- Backbone of a robot's left hand: it joins the wrist to five finger motors, and presses on the load. Datum: the wrist axis, along y; fingers point to −z, the palm faces −x.
- Wrist output: face at y −31, pilot 28 mm × 1, four M4 on an 18 circle, a 3 mm dowel. The wrist drive's body is 70 across.
- Motors: all bear on the plane x −14, each with two M2.5 threads. Finger motors, for f = ±13.5 and ±40.5: (y, z) = (f + 6, −146) and (f − 6, −126). Thumb: (−42, −70) and (−22, −58).
- Circuit board: M2.5 at y ±33, z −83 and −111. Rear cover: M3 at y ±44, z −100.
- A rubber pad, 2 mm thick, covers the palm side.
- At y 0, z −101: 153 N of pressure and 123 N of weight along y. Wrist peak 45 N m.
- 10 a year.

The motors share one plane, so the palm is a 6 mm plate with a lug standing up to the wrist. Milling both from one block of 7075-T6 avoids a screwed corner at the most loaded place.

The plate is 106 mm wide, to back all four finger motors, and starts 42 mm below the wrist axis, clear of the 35 mm radius of the wrist drive. Pressing a load bends it most beside the lug, its only hold: if the 9 mm of plate under the lug took 153 N × 48 mm alone, a 9 × 6 section would see 136 MPa, and the weight, 123 N × 48 mm in the plate's own plane, would add 73 MPa. The load also lies to one side of the lug: if the 11 mm of plate level with the lug took 153 N × 31 mm and 123 N × 5 mm alone, an 11 × 6 section would see 81 MPa. At the wrist's peak, 446 N at the same place, the two sections would see 469 and 219 MPa, still under the 503 MPa that 7075-T6 yields at.

The lug is 9 mm thick and 38 wide. Its foot on the plate, 9 × 11 mm, is the narrowest place: squeezing a load bends it with 153 N × 53 mm, or 45 MPa. The load lies 35.5 mm beside the lug's middle, so it also bends the foot sideways with 153 N × 35.5 mm, and its weight with 123 N × 8 mm: 43 MPa more. The weight's twist, 123 N × 53 mm, adds 33 MPa of shear, which makes about 105 MPa in all. At the wrist's full 45 N m peak the palm presses with 446 N, and the same sums give about 250 MPa, half of what 7075-T6 yields at.

The motor screws come from the palm side, with heads sunk 3.5 mm, so the rubber lies flat and nothing hard touches the load. Board and cover screw into threads right through the plate. In the lug the M4 heads are sunk too, with 3.5 mm left between them and the wrist's pilot.

The model, in build123d:

```python
"""Left palm."""

import math
from dataclasses import dataclass, replace
from functools import cache
from build123d import *

X, Y, Z = Vector(1, 0, 0), Vector(0, 1, 0), Vector(0, 0, 1)
PRESS = 0.02  # play of the wrist's dowel in its hole, on diameter
PITCH = {2: 0.4, 2.5: 0.45, 3: 0.5, 4: 0.7, 5: 0.8, 6: 1, 8: 1.25}
CLEARANCE = {2: 2.4, 2.5: 2.9, 3: 3.4, 4: 4.5, 5: 5.5, 6: 6.6, 8: 9}
COUNTERBORE = {2: 4.4, 2.5: 5.2, 3: 6.5, 4: 8.2, 5: 9.5, 6: 11, 8: 14.5}
STOCK_LENGTHS = (4, 5, 6, 8, 10, 12, 14, 16, 18, 20, 22, 25, 30, 35, 40, 45, 50, 55, 60, 65, 70, 75, 80)


def outline(*corners):
    """A face in XY through corners (x, y) or (x, y, radius)."""
    face = Face(Wire.make_polygon([c[:2] for c in corners]))
    for x, y, radius in (c for c in corners if len(c) > 2):
        face = face.fillet_2d(radius, [face.vertices().sort_by_distance((x, y, 0))[0]])
    return face if face.normal_at().Z > 0 else -face


def both_sides(*corners):
    """Corners given for the +x half, followed by their mirror images."""
    return (*corners, *((-c[0], *c[1:]) for c in reversed(corners) if c[0]))


def circle_of(d, count, start=0, z=0):
    return tuple(Vector(d / 2, 0, z).rotate(Axis.Z, start + 360 * k / count) for k in range(count))


def grid(xs, ys, zs):
    return tuple(Vector(x, y, z) for x in xs for y in ys for z in zs)


def along_x(face, x0, x1, mode=Mode.ADD):
    """Extrudes a sketch of (y, z)."""
    return extrude(Plane.YZ.offset(x0) * face, x1 - x0, dir=X, mode=mode)


def along_y(face, y0, y1, mode=Mode.ADD):
    """Extrudes a sketch of (x, z)."""
    return extrude(Plane.XZ.offset(-y0) * face, y1 - y0, dir=Y, mode=mode)


def holes(points, way, *steps, lead=0):
    """Stepped holes into a face that looks along way; each step is (diameter, depth from the face)."""
    corners, top = [(0, 0)], 0
    for d, depth in steps:
        corners += [(d / 2 + lead, 0), (d / 2, -lead)] if lead and not top else [(d / 2, -top)]
        corners.append((d / 2, -depth))
        top = depth
    cutter = Solid.revolve(Plane.XZ * outline(*corners, (0, -top)), 360, Axis.Z)
    add([Plane(p, z_dir=way).location * cutter for p in points], mode=Mode.SUBTRACT)


def thread_depth(m, engaged):
    return round(engaged + 1.5 * PITCH[m] + 0.15, 1)


def tapped(points, way, m, engaged):
    """Blind tapped holes for screws that enter by engaged."""
    thread = thread_depth(m, engaged)
    holes(points, way, (m, thread), (m - PITCH[m], thread + 2 * PITCH[m]))


@dataclass(frozen=True)
class Bolts:
    """A pattern of cap screws: points on the tapped face, the way to the heads, thread, grip and length."""

    points: tuple
    way: Vector
    m: float
    grip: float
    length: float

    def above(self, height):
        return [p + self.way * height for p in self.points]

    def moved(self, at):
        plane = Plane(at)
        return replace(self, points=tuple(plane.from_local_coords(p) for p in self.points), way=plane.from_local_coords(self.way) - plane.origin)

    def clear(self, sunk=0):
        """Clearance holes along the grip, under counterbores of that depth."""
        counterbore = [(COUNTERBORE[self.m], sunk)] if sunk else []
        holes(self.above(self.grip + sunk), self.way, *counterbore, (CLEARANCE[self.m], self.grip + sunk))

    def tap(self, through=0):
        if through:
            holes(self.points, self.way, (self.m, through))
        else:
            tapped(self.points, self.way, self.m, self.length - self.grip)

    def threads(self, depth=0):
        """The tapped holes of a bought unit."""
        depth = depth or self.length - self.grip + 2 * PITCH[self.m]
        return [{"male": False, "d": self.m, "pitch": PITCH[self.m], "from": list(p), "to": list(p - self.way * depth)} for p in self.points]


def stock_length(least):
    return next(n for n in STOCK_LENGTHS if n >= least)


NUT_H = 5
RING_SPIGOT = 3
SHIM_T = 0.5
PILOT_H = 1  # of the output flange in its link
SHIELD_T = 3
GEAR_WEB = 2.5
GEAR_GAP = 0.5
ROTOR_WEB = 4
COVER_T = 3
IDLER_GAP = 13  # from the housing's end to the idler bearing
BOARD_T = 1.6
CABLE_D = 6


@dataclass(frozen=True)
class Gearing:
    """A Wolfrom set: the sun drives stepped planets, whose large steps roll in the fixed ring and whose small steps turn the output ring."""

    name: str
    modules: tuple  # of the large and the small step
    teeth: tuple  # sun, large step, fixed ring, small step, output ring
    rated: float  # N m at the joint
    peak: float
    speed: float  # degrees a second
    planets: int = 4

    pitch_d = property(lambda self: [n * self.modules[k > 2] for k, n in enumerate(self.teeth)])
    carrier_ratio = property(lambda self: 1 + self.teeth[2] / self.teeth[0])
    ratio = property(lambda self: round(self.carrier_ratio / (1 - self.teeth[2] * self.teeth[3] / (self.teeth[1] * self.teeth[4])), 1))


@dataclass(frozen=True)
class Drive:
    name: str
    d: float  # housing
    nose_d: float
    nose_h: float
    wall: float  # front wall
    length: float  # shoulder to the cover
    bearing: tuple  # crossed roller: bore, outside, width, inner ring's outside
    pilot: float  # of the output flange
    hub_d: float  # of a link on the output
    nut_d: float
    seal: tuple  # bore, outside, as fitted
    mount: tuple  # thread, bolt circle
    output: tuple  # thread, bolt circle, count
    dowel_d: float
    centre_m: float
    gear: tuple  # outside, width, thread, bolt circle
    stator: tuple  # outside, bore, stack
    cover_m: float
    gearing: Gearing
    cable_d: float
    bearing_type: str
    watts: float
    grams: tuple  # stator, rotor, gear set, output bearing
    rows: int = 1  # output bearings
    rise: float = 0  # of the nose above its link
    own: tuple = ("", ())  # a variant's name, and the pieces that it doesn't share with its size

    top = property(lambda self: self.nose_h + self.rise)
    race_top = property(lambda self: self.top - NUT_H)
    race_foot = property(lambda self: self.race_top - self.rows * (self.bearing[2] + SHIM_T) + SHIM_T)
    spigot_z = property(lambda self: self.race_foot + RING_SPIGOT)  # the output ring's end
    link_z = property(lambda self: self.top + 2)
    face_z = property(lambda self: self.link_z + PILOT_H)
    web_z = property(lambda self: -self.wall - GEAR_GAP - GEAR_WEB)  # the underside of the output ring's web
    shield_z = property(lambda self: -self.wall - self.gear[1])
    planet_z = property(lambda self: self.shield_z + 3 * GEAR_GAP)
    step_z = property(lambda self: (self.planet_z + self.web_z - GEAR_GAP) / 2)  # where the planets' steps part, and the sun ends
    shield_d = property(lambda self: self.stator[0] - 2)
    end_z = property(lambda self: -self.length)
    stack_z = property(lambda self: self.end_z + 4)
    hub_z = property(lambda self: self.stack_z + ROTOR_WEB + 1)  # the end of the shield's hub
    board_z = property(lambda self: self.end_z - COVER_T)
    sensor_z = property(lambda self: self.end_z + 1)  # the face of both encoder magnets
    idler_z = property(lambda self: self.end_z - IDLER_GAP)
    fork = property(lambda self: (self.link_z - self.idler_z) / 2)  # half the gap of a fork round the drive
    seat = property(lambda self: self.fork - self.link_z)  # from the fork's middle to the shoulder
    cover_circle = property(lambda self: (self.d + self.stator[0]) / 2)
    gear_dowel_d = property(lambda self: math.ceil(self.gear[2]))

    def piece(self, part):
        return f"{self.own[0] if part in self.own[1] else self.name} {part}"

    def mount_bolts(self):
        m, circle = self.mount
        grip = self.nose_h - m - 0.5
        return Bolts(circle_of(circle, 6, 30), Z, m, grip, stock_length(grip + 1.6 * m))

    def output_bolts(self, grip):
        """Through a link of that grip and the flange, into the output ring."""
        m, circle, count = self.output
        grip += self.link_z - self.spigot_z
        return Bolts(circle_of(circle, count, 180 / count, self.spigot_z), Z, m, grip, stock_length(grip + m))

    def centre_bolt(self):
        length = max(n for n in STOCK_LENGTHS if n < self.face_z - self.spigot_z)
        return Bolts((Z * self.spigot_z,), Z, self.centre_m, length - self.centre_m, length)

    def gear_bolts(self):
        _, width, m, circle = self.gear
        return Bolts(circle_of(circle, 4, 45, -self.wall), -Z, m, width + SHIELD_T, stock_length(width + SHIELD_T + 1.2 * m))

    def cover_bolts(self):
        return Bolts(circle_of(self.cover_circle, 4, 45, self.end_z), -Z, self.cover_m, COVER_T, 8)

    def gear_dowels(self):
        return circle_of(self.gear[3], 4, 0, -self.wall)

    def dowel_at(self, z):
        return Vector(self.output[1] / 2, 0, z)


SMALL = Drive("Small", 70, 52, 9, 9, 44, (25, 41, 8, 33), 28, 38, 45, (30, 37), (3, 61), (4, 18, 4), 3, 3, (56, 14, 2.5, 51), (60, 38, 9), 2.5,
              Gearing("Small", (0.5, 0.6), (30, 24, 78, 19, 64), 25, 45, 235), CABLE_D, "RB2508", 140, (110, 28, 130, 50))
DOWEL_OUT = 4  # how far the clocking dowel stands out of the flange, each way


def cut_hub(drive, hub, grip, sunk=0):
    """In a link on an output: the pilot recess, dowel hole and bolt holes."""
    face = hub.from_local_coords(Z * drive.link_z)
    holes([face], -hub.z_dir, (drive.pilot, PILOT_H), (CLEARANCE[drive.centre_m], grip + sunk), lead=0.3)
    holes([hub.from_local_coords(drive.dowel_at(drive.face_z))], -hub.z_dir, (drive.dowel_d + PRESS, DOWEL_OUT + 1))
    bolts = drive.output_bolts(grip).moved(hub.location)
    replace(bolts, points=tuple(bolts.above(bolts.grip - grip)), grip=grip).clear(sunk)


SMALL_SEAT, SMALL_T, SMALL_GRIP = 20, 9, 4.5
FLEXION_SEAT = Plane(Y * -SMALL_SEAT, x_dir=Z, z_dir=-Y)
SMALL_LINK = SMALL_SEAT + SMALL.link_z


def handed(part, side):
    return part if side > 0 else mirror(part, Plane.YZ)


FINGER_R = 9
FINGER_PITCH = 27
GEARMOTOR_HOLES = (-26, -46)
GEARMOTOR_HOLE_Z = 6
PALM_X, PALM_T, PALM_W, PALM_TOP, PALM_END = -20, 6, 106, -42, -160
KNUCKLE_X, KNUCKLE_Z = PALM_X + PALM_T + FINGER_R, -172
FINGERS = {name: (k - 1.5) * FINGER_PITCH for k, name in enumerate(("index", "middle", "ring", "little"))}
THUMB_AT = Vector(KNUCKLE_X, -68, -64)
SWING_MOTOR = Plane(THUMB_AT, x_dir=-Y, z_dir=-Z)
PALM_COVER_BOLTS = Bolts(grid((PALM_X + PALM_T,), (-44, 44), (-100,)), X, 3, 5, 10)
HAND_SPACER = 19
HAND_BOARD_AT = Plane((PALM_X + PALM_T + HAND_SPACER, 0, -97), x_dir=Y, z_dir=X)
HAND_BOARD_BOLTS = Bolts(grid((-33, 33), (-14, 14), (-HAND_SPACER,)), Z, 2.5, HAND_SPACER + BOARD_T, 25)


def gearmotor_bolts(side, grip, diagonal=1):
    """Into the face of a finger's gear motor that looks along side * y; two of its four holes are used."""
    points = tuple(Vector(x, side * FINGER_R, s * GEARMOTOR_HOLE_Z) for x, s in zip(GEARMOTOR_HOLES, (diagonal, -diagonal)))
    return Bolts(points, Y * side, 2.5, grip, stock_length(grip + 3))


def finger_plane(y):
    return Plane((KNUCKLE_X, y, KNUCKLE_Z), x_dir=-Z, z_dir=Y)


def palm_outline(inset=0):
    w, top = PALM_W / 2 - inset, PALM_TOP - inset
    return outline(*both_sides((w - 12, top, 6), (w, top - 12, 6), (w, PALM_END + inset, 5)))


def palm_motor_bolts():
    """The screws of the four finger motors and the swing motor."""
    return [gearmotor_bolts(1, PALM_T - 3.5).moved(finger_plane(y).location) for y in FINGERS.values()] + [gearmotor_bolts(1, PALM_T - 3.5).moved(SWING_MOTOR.location)]


@cache
def make_palm(side):
    with BuildPart() as palm:
        r = SMALL.hub_d / 2
        along_x(palm_outline(), PALM_X, PALM_X + PALM_T)
        along_y(outline((r, r, r - 0.5), (-r, r, r - 0.5), (-r, -20, 20), (PALM_X, -30, 20), (PALM_X, PALM_TOP - 11), (r - 6, PALM_TOP - 11), (r, -20, 20)), -SMALL_LINK - SMALL_T, -SMALL_LINK)
        cut_hub(SMALL, FLEXION_SEAT, SMALL_GRIP, SMALL_T - SMALL_GRIP)
        for bolts in palm_motor_bolts():
            bolts.clear(PALM_T - bolts.grip)
        for bolts in (PALM_COVER_BOLTS, HAND_BOARD_BOLTS.moved(HAND_BOARD_AT.location)):
            bolts.tap(PALM_T)
    return handed(palm.part, side)


result = make_palm(1)
```
